The load surface of a rental cart carries 80 kg in 600 × 400 mm totes, often dropped on it. x is from mid-length, y from the centre line.

It rests on four posts, 30 mm square, at x ±150, y ±170, each with an M6 thread for a countersunk screw. A mast stands on it at x −351, on a foot 45 × 107 mm with M6 nuts at ±12 mm along and ±38 mm across; three cables of up to 4.5 mm come down through the middle of the foot. A pad and two ribs, which take the mast's leverage, and an edge rim are welded underneath.

Nothing may reach past the cart's bumpers, 797 × 498 mm. Hirers bolt racks on with M5 screws. Totes must slide, so nothing may stand up. Two people lift the cart, so weight counts. We make 200 a year.

With all 785 N on a line midway between the posts, the plate sees 785 N × 340 mm / 4 = 67 N m. Over 300 mm of 5 mm plate that is 53 MPa, and double when the load is let go on it all at once. 5052-H32, which is sure to hold 160 MPa before it yields, takes that, welds well and weighs 4.9 kg, a third of the same plate in steel.

A tote that falls hits harder. At rest, 20 kg bends this strip by 0.74 mm, at 13.3 MPa. Dropped from 40 mm, it makes 1 + √(1 + 2 × 40 / 0.74) = 11.4 times that, or 152 MPa. From higher up, the plate can stay bent. If totes fall further, it must be 8 mm thick, which takes 75 mm and adds 2.9 kg.

The outline is 775 × 476 mm with 50 mm corners, 11 mm inside the bumpers all round. Over the posts, 13.5 mm countersinks take the M6 heads flush. Eight tapped M5 holes, spread over the plate, serve the racks.

Under the mast there are four 7 mm holes and an opening of 26 × 40 mm for the cables. The plate is cut by laser. A router then breaks its edges by 0.3 mm on both faces, since hands and totes slide over them.

CAD program (build123d, mm):

```python
"""Deck plate."""

from math import isclose
from build123d import *

CLEAR = {2.5: 2.7, 3: 3.4, 4: 4.5, 5: 5.5, 6: 6.6}  # clearance holes, ISO 273
EDGE_BREAK = 0.3  # on the cut edges that a hand meets; a piece "as_cut" is its blank
BODY_L, BODY_W, CORNER_R = 775, 476, 50
POST_X = 150
POST_Y = 170
DECK_T = 5
DECK_SINK = 13.5
POSTS = [(x, y) for x in (-POST_X, POST_X) for y in (-POST_Y, POST_Y)]
FIXTURE_HOLES = [(x, side * y) for x, y in ((-225, POST_Y), (-100, 60), (200, 60), (320, POST_Y)) for side in (-1, 1)]
FIXTURE_SINK = 5 + 2 * EDGE_BREAK  # the mouths of these M5 holes
MAST_X = -351
MAST_BOLTS, MAST_WAY = [(x, y) for x in (-12, 12) for y in (-38, 38)], (26, 40, 6)


def panel(plane, middle, width, height, radius):
    """A rectangle with round corners."""
    with BuildSketch(plane) as sketch:
        with Locations(middle):
            RectangleRounded(width, height, radius)
    return sketch.sketch


def pierce(places, d, reach=12):
    """Round holes in the piece being built, at places or at points of its XY plane."""
    with BuildSketch(*[Plane(p if isinstance(p, Location) else Pos(p)) for p in places]) as holes:
        Circle(d / 2)
    extrude(holes.sketch, amount=reach, both=True, mode=Mode.SUBTRACT)


def cut_edges(sheet, t):
    """The edges of the outline and cut-outs on both faces of a sheet t thick; round holes are left out."""
    normals = {}
    for face in sheet.faces():
        for edge in face.edges():
            if not edge.is_closed and not isclose(edge.length, t, abs_tol=0.01):
                normals.setdefault(edge, []).append(face.normal_at(edge @ 0.5))
    return [edge for edge, sides in normals.items() if sides[0].get_angle(sides[-1]) > 45]


as_cut = False

with BuildPart() as plate:
    extrude(panel(Plane.XY, (0, 0), BODY_L, BODY_W, CORNER_R), amount=DECK_T)
    with Locations(*[(x, y, DECK_T) for x, y in POSTS]):
        CounterSinkHole(CLEAR[6] / 2, DECK_SINK / 2, counter_sink_angle=90)
    pierce(FIXTURE_HOLES, 5)
    pierce([(MAST_X + x, y) for x, y in MAST_BOLTS], CLEAR[6] + 0.4)
    extrude(panel(Plane.XY, (MAST_X, 0), *MAST_WAY), amount=DECK_T, mode=Mode.SUBTRACT)
    if not as_cut:
        chamfer(cut_edges(plate.part, DECK_T), EDGE_BREAK)
        with Locations(*[(x, y, DECK_T) for x, y in FIXTURE_HOLES]):
            CounterSinkHole(5 / 2, FIXTURE_SINK / 2, counter_sink_angle=90)

result = plate.part
```
